In a robot joint, a hub and a flange are screwed together through the inner ring of a crossed roller bearing and must grip that ring by its two faces. Tolerances leave a gap between hub and flange, which this part fills.

- With both just touching the ring, the gap measures 0.18 to 0.48 mm. The part must leave 0.03 mm of it for the screws to close.
- The facing surfaces run from Ø65 to Ø90, the wall of a recess 2 mm deep in the flange, which fits over the hub's end in front of the bearing.
- Sixteen M4 screws pass through on a 78 mm circle, evenly spaced.
- A Ø4 dowel crosses on the same circle, midway between two screws.
- The joint's torque, up to 395 N m, passes through the clamped faces.
- Grease is present.

Two joints per robot make 400 a year, each fitted by measurement.

The thickness is the only size that varies, so it should come ready-made. Rolled 304 shim strip is flat and uniform, is sold in fine steps and doesn't rust. The fitter measures the gap, takes off 0.03 mm and picks a shim from 0.15 to 0.45 mm; 0.3 mm is nominal.

Laser cutting gives the same outline in every thickness without a die for each.

The ring runs from Ø65 to Ø89. It covers almost the whole clamped face, so the screws press on metal all round, and stays 0.5 mm clear of the recess's wall so that the flange can't trap it as it goes on. Sixteen 4.5 mm holes pass the screws. The dowel's hole is 4.3 mm, since the dowel only keeps hub and flange from turning and should not tear thin strip.

CAD program (build123d, mm):

```python
"""Large hub shim."""

from dataclasses import dataclass
from build123d import *

SHIM, NIP = 0.3, 0.03
BREAK = 0.3  # broken edge
SEAM_GAP = 0.5  # between a housing and what turns against it
CLEARANCE = {2.5: 2.9, 3: 3.4, 4: 4.5, 5: 5.5, 6: 6.6, 8: 9}
CAP_HEAD = {2.5: 4.5, 3: 5.5, 4: 7, 5: 8.5, 6: 10, 8: 13}  # ISO 4762
SINK = 0.2  # countersunk heads lie this far under the face
SEAL_WIDTH = 4
PILOT = 2  # length of the pilots in a joint
LEDGE_WIDTH = 8
SLEEVE_WALL = 3.5  # round the stator
COVER_SCREW, COVER_COUNTERBORE = (3, 10), (6, 3.2)  # thread, length; diameter, depth
LAND = 0.4
NECK_STEP = 1.7  # depth of the groove for the rubber ring over a neck
SLIP_SPRING = 1.8
PIN_STROKE = 2.4
ARMATURE = 3
SPRING_SUNK = 2
TUBE_BEARING_WIDTH = 4
READER, READER_GAP, RING_ROOM = 0.9, 0.4, 56


@dataclass(frozen=True)
class Wave:
    """A wave spring"""
    bore: float
    outside: float
    waves: int
    turns: int  # nested
    strip: float
    free: float
    fitted: float
    newtons: float


WAVE_HEIGHT = 1.6
HUB_NOSE = WAVE_HEIGHT + 1.4  # the brake hub reaches through the cover to the rear bearing


@dataclass(frozen=True)
class Solenoid:
    """It pulls the brake's pin in against a spring. Its nose stands in the heat sink and guides the pin close to the star"""
    name: str
    d: float
    length: float
    nose: tuple  # diameter, length
    pin: float
    stem: bool  # to pull the pin by hand, with the cap off. A wrist's clutch can be forced by hand instead

    guide = property(lambda s: s.nose[1] + 0.5)
    armature = property(lambda s: s.pin + 1.5)
    core_z = property(lambda s: s.guide + PIN_STROKE + ARMATURE)  # where the armature stops when the coil pulls
    spring_z = property(lambda s: s.core_z - SPRING_SUNK)


@dataclass(frozen=True)
class Plug:
    """A socket on a board, with its plug in it"""
    name: str
    size: tuple  # mated: length, width, height
    head: tuple  # the plug alone, which is threaded through the cable tubes: width, height
    pitch: float
    wire: float


LARGE_POWER, LARGE_MOTOR = Plug("Large power plug", (25, 16, 8.3), (13.5, 7), 7.2, 3), Plug("Large motor plug", (26, 21, 8.3), (19, 7), 6, 2)


@dataclass(frozen=True)
class Drive:
    """The electric end of a joint: heat sink, board, brake and encoders."""
    name: str
    d: float
    height: float  # of the heat sink
    sink_bore: float
    notch: tuple  # the cables' way past it: distance from the axis, width, offset
    post_notch: tuple  # round the cap's posts: distance from the axis, radius
    screw: tuple  # thread, length
    screw_r: float
    dowel: float  # length
    pin_r: float
    solenoid: Solenoid
    shaft: float
    shaft_bore: float
    shaft_thread: float
    keyway: float  # depth
    seal: tuple  # the shaft's hardened collar, outside
    abutment: float  # where the collar's cone starts, at the front bearing's inner ring
    cam_bore: float
    cam_flat: float  # depth of the flat that drives the wave generator
    tube: float
    tube_bore: float
    tube_bearing: float
    hub: float
    amps: float
    power: Plug
    motor: Plug
    port_power: tuple  # where the plugs' mouths are: x, y
    port_bus: tuple
    motor_x: float
    tube_r: float

    clutch = property(lambda v: v.hub + 7)
    board_z = property(lambda v: v.height + LAND)
    ring_top = property(lambda v: v.board_z - READER - READER_GAP)
    tube_end = property(lambda v: v.ring_top - 1.1)
    hub_end = property(lambda v: v.ring_top - 3.6)
    tube_bearing_z = property(lambda v: v.hub_end - 2 - TUBE_BEARING_WIDTH)
    lead_r = property(lambda v: v.pin_r + v.solenoid.d / 2 - 1.5)  # where the solenoid's lead leaves it
    window = property(lambda v: 2 * v.motor.pitch + v.motor.wire + 4)  # in the stator's sleeve


BIG_DRIVE = Drive("Large", d=96, height=18, sink_bore=RING_ROOM, notch=(39.5, 39, 2), post_notch=(46.8, 5.8), screw=(3, 25), screw_r=44, dowel=24,
                  pin_r=36, solenoid=Solenoid("Brake", 13, 13, (8.5, 2.5), 5, stem=True),
                  shaft=35, shaft_bore=26.5, shaft_thread=30, keyway=1.8, seal=(40, 50), abutment=37,
                  cam_bore=32, cam_flat=1, tube=25, tube_bore=22, tube_bearing=32, hub=40,
                  amps=20, power=LARGE_POWER, motor=LARGE_MOTOR, port_power=(34, 19), port_bus=(35, -14.5), motor_x=37, tube_r=14)


@dataclass(frozen=True)
class Neck:
    """A sleeve over a spigot, held by countersunk screws all round. d is the outside of the link there."""
    d: float
    bore: float
    length: float
    screw: tuple  # thread, length
    count: int
    band: float  # width of the rubber ring
    dowel: float = 0
    step: float = NECK_STEP
    peep: float = 0  # holes in the rings, through which the screws show

    outside = property(lambda n: n.d - 2 * n.step)
    depth = property(lambda n: SEAM_GAP + n.length)  # from the joint's front to the neck's root
    screw_z = property(lambda n: -SEAM_GAP - n.length / 2)
    grip = property(lambda n: n.screw[1] + SINK - (n.outside - n.bore) / 2)  # of a screw in the spigot
    dowel_r = property(lambda n: n.bore / 2 - LEDGE_WIDTH / 2)
    ledge_bore = property(lambda n: n.bore - 2 * LEDGE_WIDTH)


LARGE_NECK = Neck(138, 126, 11, (4, 12), 12, band=5, dowel=4)


@dataclass(frozen=True)
class Size:
    """One size of joint. z runs along its axis from the housing's front, at the output, to the cap; the port looks along +x.
    Screw circles are (thread, length, circle, count)."""
    name: str
    neck: Neck
    drive: Drive
    rim: float  # on the axis
    top: float  # of the cap, on the axis
    wall: float
    cap_wall: float
    post: tuple  # the cap's: distance from the axis, diameter, thread
    skirt: float  # bore round the clamp ring
    bearing_z: float
    bearing: tuple  # crossed rollers: bore, outside, width
    seal: tuple  # the output flange's land, outside
    hub_lip: tuple  # behind the bearing: thickness, and its bore if it stands round the flexspline
    clamp_screws: tuple
    flange_screws: tuple
    gear: int  # frame size
    ratio: int
    spline: tuple  # circular spline: outside, width
    spline_screws: tuple
    cup: float  # flexspline, from its boss to the circular spline
    boss: tuple  # flexspline's: outside, bore, thickness
    boss_screws: tuple
    boss_grip: float  # of these screws in the cable tube's flange; their holes are blind where it is thicker
    tube_flange: float
    tube_mouth: float
    stator: tuple  # outside, bore, stack, end winding
    rotor_bore: float
    motor_torque: float
    shaft_bearing: tuple  # outside, width
    preload: Wave  # behind the rear bearing
    cover: float
    plate: float  # the cover's thickness
    # The clutch: N m at the motor, to which its nut is set with a torque gauge on the star, and its spring. Times the ratio, it holds 1.6 times
    # the loaded arm or more; forced from the output, through a gear of 62% efficiency, it slips at 387 N m, under the gear's peak.
    slip: tuple
    rating: tuple  # at the output: rated and peak N m, degrees a second
    feed: str  # the side of the board at which supply and bus come in
    tube_power: Plug
    stack_gap: float = 2.5  # from the front bearing to the stator's stack
    boss_dowels: int = 0  # where the flexspline's screws alone would slip near the peak torque
    fuse: float = 0  # amps, for the thinner wires that go on to the wrists
    room_stock: float = 0  # where the drive fits closer than a core can be set, its room is cast smaller and milled

    d = property(lambda j: j.neck.d)
    post_ring = property(lambda j: j.post[2] + 0.5)  # bore of the O-ring
    room = property(lambda j: j.d - 2 * j.wall)
    bearing_end = property(lambda j: j.bearing_z + j.bearing[2])
    clamp_z = property(lambda j: j.bearing_z + NIP)  # the clamp ring's face
    skirt_z = property(lambda j: j.clamp_z + SHIM)
    hub_z = property(lambda j: j.bearing_z - PILOT + SHIM)
    boss_z = property(lambda j: j.bearing_end + (0 if j.hub_lip[1] else j.hub_lip[0]))
    hub_web = property(lambda j: j.boss_screws[1] - j.boss[2] - j.boss_grip)
    spline_z = property(lambda j: j.boss_z + j.cup)
    bulkhead_z = property(lambda j: j.spline_z + j.spline[1])
    front_bearing_z = property(lambda j: j.bulkhead_z + SEAL_WIDTH + 1.5)
    floor_z = property(lambda j: j.front_bearing_z + j.shaft_bearing[1])
    stack_z = property(lambda j: j.floor_z + j.stack_gap)
    stack_end = property(lambda j: j.stack_z + j.stator[2])
    sleeve_z = property(lambda j: j.stack_end + j.stator[3] + 1.5)
    cover_z = property(lambda j: j.sleeve_z + j.plate)
    rear_bearing_z = property(lambda j: j.cover_z - HUB_NOSE - j.shaft_bearing[1])
    bearing_boss = property(lambda j: j.shaft_bearing[0] + 5)  # in housing and cover
    cover_grip = property(lambda j: COVER_SCREW[1] + COVER_COUNTERBORE[1] - j.plate)
    board_z = property(lambda j: j.cover_z + j.drive.board_z)
    sleeve = property(lambda j: j.stator[0] + 2 * SLEEVE_WALL)
    cover_screw_r = property(lambda j: j.stator[0] / 2 + 5)
    shoulder = property(lambda j: j.spline[0] + 2 * BREAK)  # bore behind the crossed roller bearing; it leads the circular spline into its pilot
    spline_grip = property(lambda j: j.spline_screws[1] - j.spline[1])
    shelf_z = property(lambda j: j.bulkhead_z + j.spline_grip + 5)  # top of the ring that takes the circular spline's screws
    clamp_seat = property(lambda j: j.clamp_screws[0])  # of the screws' heads, which end level with the housing's front
    clamp_pocket = property(lambda j: CAP_HEAD[j.clamp_screws[0]] + 1)
    clamp_grip = property(lambda j: j.clamp_seat + j.clamp_screws[1] - j.skirt_z)
    flange_bore = property(lambda j: j.flange_screws[2] - 13)
    key_pin = property(lambda j: 8 if j.rotor_bore - j.drive.shaft > 14 else 4)  # length
    nose_r = property(lambda j: j.stator[0] / 2 + 1.5)  # of the stator's lead-out, which stands in the sleeve's window and clocks it


LARGE = Size("Large", LARGE_NECK, BIG_DRIVE, rim=134.5, top=152, wall=4, cap_wall=2.5, post=(61.5, 9, 3), skirt=131,
             bearing_z=8, bearing=(90, 115, 13), seal=(100, 108), hub_lip=(3, 84), clamp_screws=(4, 12, 123, 12), flange_screws=(4, 16, 78, 16),
             gear=32, ratio=120, spline=(110, 14), spline_screws=(5, 25, 100, 16), cup=24, boss=(52, 26, 6.5), boss_screws=(8, 25, 40, 8), boss_grip=9,
             tube_flange=9, tube_mouth=20, stator=(85, 63, 23, 5.5), rotor_bore=51, motor_torque=2.4,
             shaft_bearing=(47, 7), preload=Wave(42.6, 46.6, 5, 1, 0.4, 2.35, WAVE_HEIGHT, 65), cover=105, plate=6.5,
             slip=(2, Wave(40.4, 47, 4, 2, 0.4, 3.5, SLIP_SPRING, 133)), rating=(178, 395, 120), feed="tube", tube_power=LARGE_POWER)
j = LARGE

with BuildPart() as shim:
    with BuildSketch():
        Circle(j.bearing[0] / 2 - 0.5)
        Circle(j.flange_bore / 2, mode=Mode.SUBTRACT)
        with PolarLocations(j.flange_screws[2] / 2, j.flange_screws[3], 180 / j.flange_screws[3]):
            Circle(CLEARANCE[j.flange_screws[0]] / 2, mode=Mode.SUBTRACT)
        with Locations((j.flange_screws[2] / 2, 0)):
            Circle(j.neck.dowel / 2 + 0.15, mode=Mode.SUBTRACT)
    extrude(amount=SHIM)

result = shim.part
```
